A robot's wrist is tilted by a flat strain wave gear. One part has to tie the gear's cup to the aluminium wrist and also carry the belt pulley that drives the gear.

Zero is the wrist's seat face; plus is outward. The wrist has four M3 threads on Ø28 at 75°, 105°, 255° and 285°, and two 3 mm dowel holes on the same circle at 52° and 232°. Round the seat is a fixed Ø37 bore. The cup's boss, Ø23 with an Ø11 bore and eight M3 holes on Ø17, must rest at 4. Its thin floor, Ø35.5, stands only 1 mm off that face. The pulley turns on two 5 x 10 x 4 bearings from 15.1 to 23.1, and its own bore is Ø9 behind them. The gear passes 12 N m at peak. The belt pulls the pulley sideways with up to 95 N, at 22.1. 600 a year.

Eight M3 screws have to hold in only 4 mm of flange, which calls for steel. I turn flange, cup pilot and axle from 42CrMo4 in one chucking, so that gear and pulley run on the same axis.

The Ø36 flange fits the Ø37 bore. The four screws into the wrist are countersunk, because the cup's boss and thin floor lie right over their heads. Two dowels carry the torque, 12 / 0.028 = 430 N each, and their holes are reamed together with the wrist's.

A short pilot centres the cup. From there an Ø8 neck passes through the pulley with 0.5 mm all round. A small step stops the inner rings, and the last part is turned to Ø5 for the bearings. The belt's 95 N act 7 mm beyond that step and bend it with about 54 MPa. The axle ends 0.2 mm short of the bearings, so that a washer and an M2.5 screw clamp them. The part is blackened.

The model, in build123d:

```python
"""Stub axle. Dowelled and screwed to the wrist body, it takes the pitch cup's eight screws in steel, and carries the pulley. z = 0 is the wrist's middle plane; the seat face, the brief's zero, lies at z = 14.5."""

import math
from types import SimpleNamespace as Sizes
from typing import NamedTuple
from build123d import *

PLAY = 0.02  # taken off every spigot
PRESS = 0.03  # interference of a dowel in its reamed hole
PITCH = {2: 0.4, 2.5: 0.45, 3: 0.5, 4: 0.7, 5: 0.8, 6: 1, 12: 1, 30: 1}
CLEAR = {2: 2.4, 2.5: 2.9, 3: 3.4, 4: 4.5, 5: 5.5, 6: 6.6, 8: 9}
SUNK_HEAD = {2: 4.5, 3: 6.7}
POINT = 0.3  # length of a drill's point, in diameters
PULLEY_BEARING = (5, 10, 4)
SHORT_14 = Sizes(ring_d=50, ring_pcd=44, ring_width=4.5, ring_count=6, cup_d=35.5, cup_length=6.5, boss_d=23, boss_bore=11, boss_pcd=17, boss_count=8, boss=1.5)
PITCH_FLOOR, STUB_D, STUB_FLANGE, STUB_PCD, STUB_SCREWS, STUB_DOWELS = 14.5, 36, 4, 28, (75, 105, 255, 285), (52, 232)
PITCH_CUP_Z = PITCH_FLOOR + STUB_FLANGE
PULLEY_SEAT = 29.6


def polar(r, angle):
    return (r * math.cos(math.radians(angle)), r * math.sin(math.radians(angle)))


def circle(pcd, count, start=0):
    """Points evenly spaced on a pitch circle."""
    return [polar(pcd / 2, start + 360 * k / count) for k in range(count)]


def spaced(pcd, angles):
    return [polar(pcd / 2, a) for a in angles]


def outline(points, plane=Plane.XY):
    """A closed sketch through (u, v) points; a third number rounds that corner."""
    face = Face(Wire.make_polygon([(*p[:2], 0) for p in points]))
    for u, v, radius in (p for p in points if len(p) > 2):
        face = face.fillet_2d(radius, [min(face.vertices(), key=lambda c: math.hypot(c.X - u, c.Y - v))])
    return face.moved(plane.location)


def half_section(points):
    """(radius, z) points, to be revolved about Z."""
    return outline(points, Plane.XZ)


def top(z, x=0):
    return Plane((x, 0, z), (1, 0, 0), (0, 0, 1))


def under(z):
    return Plane((0, 0, z), (1, 0, 0), (0, 0, -1))


class Holes(NamedTuple):
    """A line of a hole table. kind: drilled, tapped, reamed, sunk (90 degrees), milled or bored (both with a flat floor)."""

    kind: str
    d: float
    depth: float
    face: Plane  # where the holes enter; its z points out of the work
    at: list = [(0, 0)]
    through: bool = False
    lead: float = 0  # lead-in chamfer
    cored: float = 0  # diameter that is open already
    corner: float = 0  # radius between the wall and a flat floor

    @property
    def drill_d(self):
        return {"tapped": self.d - PITCH.get(self.d, 0), "reamed": round(self.d - (0.2 if self.d > 3 else 0.1), 1)}.get(self.kind, self.d)

    @property
    def drill_depth(self):
        return self.depth + {"tapped": 2 * PITCH.get(self.d, 0), "reamed": 0.7}.get(self.kind, 0)

    def section(self):
        r, core = self.d / 2, self.drill_d / 2
        if self.kind == "sunk":
            return half_section([(0, 0), (r, 0), (0, -r)])
        foot = (r, -self.depth, self.corner) if self.corner else (r, -self.depth)
        wall = [(r + self.lead, 0), (r, -self.lead), foot] if self.lead else [(r, 0), foot]
        if self.through or self.kind in ("milled", "bored"):
            return half_section([(0, 0), *wall, (0, -self.depth)])
        step = [(core, -self.depth), (core, -self.drill_depth)] if core < r else []
        return half_section([(0, 0), *wall, *step, (0, -self.drill_depth - POINT * self.drill_d)])

    def places(self, lift=0, turn=0):
        """Where the screws or pins of these holes stand, lifted off the face."""
        return [self.face.location * Location((*p, lift), turn) for p in self.at]


def drill(table):
    """Cuts a hole table into the part that is being built."""
    for row in table.values():
        cutter = Solid.revolve(row.section(), 360, Axis.Z)
        add([cutter.moved(place) for place in row.places()], mode=Mode.SUBTRACT)


def through(kind, d, depth, face, at=((0, 0),), **more):
    return Holes(kind, d, depth, face, list(at), True, **more)


def clearance(screw, depth, face, at):
    return through("drilled", CLEAR[screw], depth, face, at)


STUB_R, STUB_NECK_R, BEARINGS_END = PULLEY_BEARING[0] / 2 - 0.003, 4, PULLEY_SEAT + 2 * PULLEY_BEARING[2]
STUB_END, STUB_PILOT_R, STUB_PILOT_TOP = BEARINGS_END - 0.2, (SHORT_14.boss_bore - PLAY) / 2, PITCH_CUP_Z + SHORT_14.boss - 0.2
STUB_SECTION = [(0, STUB_END), (STUB_R - 0.3, STUB_END), (STUB_R, STUB_END - 0.3), (STUB_R, PULLEY_SEAT), (3.1, PULLEY_SEAT), (3.1, PULLEY_SEAT - 0.5), (STUB_NECK_R, PULLEY_SEAT - 0.5), (STUB_NECK_R, STUB_PILOT_TOP),
                (STUB_PILOT_R - 0.3, STUB_PILOT_TOP), (STUB_PILOT_R, STUB_PILOT_TOP - 0.3), (STUB_PILOT_R, PITCH_CUP_Z), (STUB_D / 2, PITCH_CUP_Z), (STUB_D / 2, PITCH_FLOOR + 0.3), (STUB_D / 2 - 0.3, PITCH_FLOOR), (0, PITCH_FLOOR)]
STUB_HOLES = {
    "cup": through("tapped", 3, STUB_FLANGE, under(PITCH_FLOOR), circle(SHORT_14.boss_pcd, SHORT_14.boss_count)),
    "dowels": through("reamed", 3 - PRESS, STUB_FLANGE, under(PITCH_FLOOR), spaced(STUB_PCD, [-a for a in STUB_DOWELS])),
    "screws": clearance(3, STUB_FLANGE, under(PITCH_FLOOR), spaced(STUB_PCD, STUB_SCREWS)),
    "heads": Holes("sunk", SUNK_HEAD[3], 0, top(PITCH_CUP_Z), spaced(STUB_PCD, STUB_SCREWS)),
    "end": Holes("tapped", 2.5, 6.2, top(STUB_END)),
}
section = STUB_SECTION
table = STUB_HOLES

with BuildPart() as piece:
    revolve(half_section(section))
    drill(table or {})

result = piece.part
```
